A delivery robot's electronics sit in an open-topped hull of 3 mm aluminium 5052 walls, 330 × 665 mm outside, and this part gives the deck above a flat, watertight seat. The deck is 420 × 710 mm and overhangs by 45 mm at each side, 22 mm at the bow and 23 mm at the stern; a sponge seal squeezed to 1.6 mm lies between. With x from the centreline and y back from the bow's outer face, ten posts with M6 threads meet the part from below at x ±186, y 15, 77, 271, 470 and 635. Eight more M6 deck screws, at (±110, −13), (±186, 165), (±186, 370) and (±62, 678), have no post and need a thread here. The deck carries 250 N of cargo, outdoors, in rain, salt and hose jets; 200 are needed a year.

The seal needs one level land with no break, above all at the corners. Flanges bent out from four walls would meet there in open joints, so I make a single flat ring and weld it onto the walls' top edges.

It is laser cut from 3 mm 5052, the walls' own alloy and thickness, which suits the weld. The outside follows the deck, 420 × 710 mm with 12 mm corners. The opening is 324 × 659 mm, level with the walls' inner faces, so the ring covers the full wall thickness. Its band is 48 mm wide at the sides and 25 mm at the bow.

The ten post positions get 6.6 mm clearance holes, since the posts hold the thread. The other eight get 8.7 mm holes for M6 clinch nuts, pressed in from below so that the sealing face stays flat. Powder coating follows the welding and covers the seams too.

CAD program (FreeCAD, mm):

```python
"""Hull rim. One flat ring, welded all round on the walls: the gasket's land is unbroken at the corners.

y runs astern, and y = 0 lies 300 mm behind the bow's outer face; the ring's underside lies on z = 0."""

import FreeCAD as App
import Part
from FreeCAD import Vector
from math import cos, radians, sin

SIDES = (1, -1)  # left, right
CLEAR = {3: 3.4, 4: 4.5, 5: 5.5, 6: 6.6, 8: 9}  # clearance holes
CLINCH = {4: (5.4, 7.9, 2), 5: (6.4, 8.7, 2), 6: (8.7, 11, 4)}  # shank, body, height
SHEET = 3
SILL_Z = 198
AXLE_PITCH = 252
HULL_X = 165
PIVOT_Y, PIVOT_Z, BOGIE_SWING = -AXLE_PITCH / 2, 158, 25
POST_X = 186
BUFFER_H = 25
STOP_ALONG = 90
STOP = (10.5, 20, 40)
STOP_UP = (SILL_Z - BUFFER_H - STOP[1] / 2 - PIVOT_Z - STOP_ALONG * sin(radians(BOGIE_SWING))) / cos(radians(BOGIE_SWING))
BUFFER_Y = round(STOP_ALONG * cos(radians(BOGIE_SWING)) - STOP_UP * sin(radians(BOGIE_SWING)))
BOW_Y = -300
STERN_Y = 365
DECK_X = 210
DECK_Y = (BOW_Y - 22, STERN_Y + 23)
POSTS_Y = (-285, PIVOT_Y - BUFFER_Y, PIVOT_Y + BUFFER_Y, 170, 335)
RIM_SCREWS = [(s * x, y) for x, y in ((110, BOW_Y - 13), (POST_X, -135), (POST_X, 70), (62, STERN_Y + 13)) for s in SIDES]
DECK_SCREWS = [(s * POST_X, y) for y in POSTS_Y for s in SIDES]
DECK = (DECK_X, *DECK_Y, 12)


def plate(half_width, front, rear, radius):
    """A sheet, centred on x = 0, with rounded corners."""
    box = Part.makeBox(2 * half_width, rear - front, SHEET, Vector(-half_width, front, 0))
    return box.makeFillet(radius, [e for e in box.Edges if e.BoundBox.ZLength > SHEET / 2])


def holes(d, points):
    return [Part.makeCylinder(d / 2, SHEET, Vector(x, y, 0)) for x, y in points]


part = plate(*DECK)
part = part.cut(plate(HULL_X - SHEET, BOW_Y + SHEET, STERN_Y - SHEET, 2))
part = part.cut(holes(CLEAR[6], DECK_SCREWS) + holes(CLINCH[6][0], RIM_SCREWS))

result = part
Part.show(result)
```
